Please design the last gear of a robot vacuum's drive, the one that turns the wheel's axle. The datum is the gear case's wheel-side face, with levels counted into the gearbox.

The axle is 5.97 in diameter. From level 2.1 to 10.5 it has two flats 4 apart, and a clip sits in a groove just above 10.5. A bronze bush, 10 across, ends at level 2.0. When somebody pulls on the wheel, this gear must take the pull on the bush's face.

It is driven by 12 teeth of module 0.8 at 20°, shifted out by 0.3 of a module, at 16.4 centres and levels 2.1 to 7.6. On that same centre a wheel of 11.7 radius turns from 7.6 to 11, so it passes close to the axle.

Peak torque is 0.42 N m in both directions. Normal running takes about 0.09 N m, at about 82 rpm. No rattle on the axle is allowed. 400,000 a year.

At 16.4 centres and module 0.8 the gear needs 29 teeth, shifted in by 0.3 to suit the pinion. It is moulded in acetal, which runs well against the greased pinion and the bush.

The teeth span 2.3 to 6.9, so the wheel above clears them by 0.7. A foot 9.6 across stands 0.2 proud and meets the bush after 0.1 of play.

Torque goes through the flats, and they need length. The hub therefore rises to 10.5, where the clip holds it. Up there it is only 8.6 across, because the neighbouring wheel comes within 4.7 of the axle's centre. The bore is 0.03 tight, which stops rattle. With about 8 mm bearing on flats 4.4 wide, the edge pressure is 3 × 420 / (2 × 8 × 2.2²) = 16 MPa.

A pocket with six ribs keeps the sections even. Three dimples in the lower face sink the gate marks.

The part in build123d (millimetres):

```python
"""Output gear."""

import math
from build123d import *

def polar(radius, angle):
    return Vector(radius, 0).rotate(Axis.Z, angle)


def slope(angle):
    return math.tan(math.radians(angle))


UP = (Align.CENTER, Align.CENTER, Align.MIN)
DRAFT = 1
LEAD = 0.3  # lead-in chamfers
RIB = 1.2
WHEEL_D = 68
SHIFT = 0.3
PRESSURE_ANGLE = 20
MODULES = (0.5, 0.6, 0.7, 0.8)
WHEEL_TEETH = (36, 34, 32, 29)
THINNING = 0.05  # each tooth; a mesh has twice this backlash
AXLE = Vector(0, 0)
GEAR_RIM = 1.6
GEAR_WEB = 2
GATES = 3
OUTPUT_GATE_R = 6.2
DIMPLE_D = 2
DIMPLE_DEPTH = 0.5
OUTPUT_Z, OUTPUT_FOOT_D, OUTPUT_FOOT_H, OUTPUT_RIBS = (2.3, 6.9), 9.6, 0.2, 6
OUTPUT_HUB_D, OUTPUT_NECK_D, OUTPUT_HUB_TOP, OUTPUT_GRIP = 9.6, 8.6, 10.5, 0.03  # the neck passes the third gear's wheel
CASE_BUSH = (6, 10, 6)
RUNNING = 0.03  # the axle's clearance in the bush
JOURNAL_D = CASE_BUSH[0] - RUNNING
GEAR_FLAT = 2


def peg(at, z0, z1, d, draft=DRAFT, mode=Mode.ADD):
    """A boss or a cored hole, d across at z0, that narrows toward z1."""
    end = d / 2 - abs(z1 - z0) * slope(draft)
    with Locations(Plane((at.X, at.Y, z0), x_dir=(1, 0, 0), z_dir=(0, 0, z1 - z0))):
        Cone(d / 2, end, abs(z1 - z0), align=UP, mode=mode) if draft else Cylinder(d / 2, abs(z1 - z0), align=UP, mode=mode)


def flatted(d, flat):
    """A round hole with two flats, each this far from its centre."""
    with BuildSketch(mode=Mode.PRIVATE) as outline:
        Circle(d / 2)
        Rectangle(2 * flat, 2 * d, mode=Mode.INTERSECT)
    return outline.sketch


def root_radius(module, teeth, shift):
    return module * (teeth / 2 - 1.25 + shift)


def toothed(module, teeth, shift):
    """The outline of an involute spur gear, with a tooth on +X."""
    pitch, pressure = module * teeth / 2, math.radians(PRESSURE_ANGLE)
    base, root, tip = pitch * math.cos(pressure), root_radius(module, teeth, shift), pitch + module * (1 + shift)
    thickness = module * (math.pi / 2 + 2 * shift * math.tan(pressure)) - THINNING

    def half(radius):
        roll = math.acos(min(base / radius, 1))
        return math.degrees(thickness / (2 * pitch) + math.tan(pressure) - pressure - math.tan(roll) + roll)

    foot = root + 0.25 * module
    radii = [foot + (tip - foot) * k / 4 for k in range(5)]
    with BuildSketch(mode=Mode.PRIVATE) as outline:
        with BuildLine():
            for k in range(teeth):
                at, step = 360 * k / teeth, 360 / teeth
                Spline([polar(r, at - half(r)) for r in radii])
                ThreePointArc(polar(tip, at - half(tip)), polar(tip, at), polar(tip, at + half(tip)))
                Spline([polar(r, at + half(r)) for r in reversed(radii)])
                ThreePointArc(polar(foot, at + half(foot)), polar(root, at + step / 2), polar(foot, at + step - half(foot)))
        make_face()
    return outline.sketch


def teeth_between(levels, module, teeth, shift):
    extrude(Pos(Z=levels[0]) * toothed(module, teeth, shift), levels[1] - levels[0], dir=(0, 0, 1))


def core_out(stage, face, back, hub_d, ribs=0):
    """The pocket between a wheel's hub and rim, from its free face down to the web."""
    with BuildSketch(Plane.XY.offset(face), mode=Mode.PRIVATE) as pocket:
        Circle(root_radius(MODULES[stage], WHEEL_TEETH[stage], -SHIFT) - GEAR_RIM)
        Circle(hub_d / 2, mode=Mode.SUBTRACT)
        if ribs:
            with PolarLocations(0, ribs):
                Rectangle(WHEEL_D, RIB, align=(Align.MIN, Align.CENTER), mode=Mode.SUBTRACT)
    extrude(pocket.sketch, abs(back - face) - GEAR_WEB, dir=(0, 0, back - face), mode=Mode.SUBTRACT)


def gate_spots(radius):
    return [polar(radius, 360 * k / GATES) for k in range(GATES)]


foot, bore_d, flat = OUTPUT_Z[0] - OUTPUT_FOOT_H, JOURNAL_D - OUTPUT_GRIP, GEAR_FLAT - OUTPUT_GRIP / 2
with BuildPart() as gear:
    teeth_between(OUTPUT_Z, MODULES[3], WHEEL_TEETH[3], -SHIFT)
    peg(AXLE, OUTPUT_Z[0], foot, OUTPUT_FOOT_D, 0)  # takes a pull on the wheel, on the bush's face
    core_out(3, OUTPUT_Z[1], OUTPUT_Z[0], OUTPUT_HUB_D, OUTPUT_RIBS)
    peg(AXLE, OUTPUT_Z[1], OUTPUT_HUB_TOP, OUTPUT_NECK_D)
    for gate in gate_spots(OUTPUT_GATE_R):
        peg(gate, OUTPUT_Z[0], OUTPUT_Z[0] + DIMPLE_DEPTH, DIMPLE_D, 20, Mode.SUBTRACT)
    # Pressed onto two flats 4.4 wide, which see 16 MPa at the peak torque
    extrude(Pos(Z=foot) * flatted(bore_d, flat), OUTPUT_HUB_TOP - foot, mode=Mode.SUBTRACT)
    extrude(Pos(Z=foot) * flatted(bore_d + 2 * LEAD, flat + LEAD), LEAD + 0.1, taper=45, mode=Mode.SUBTRACT)

result = gear.part
```
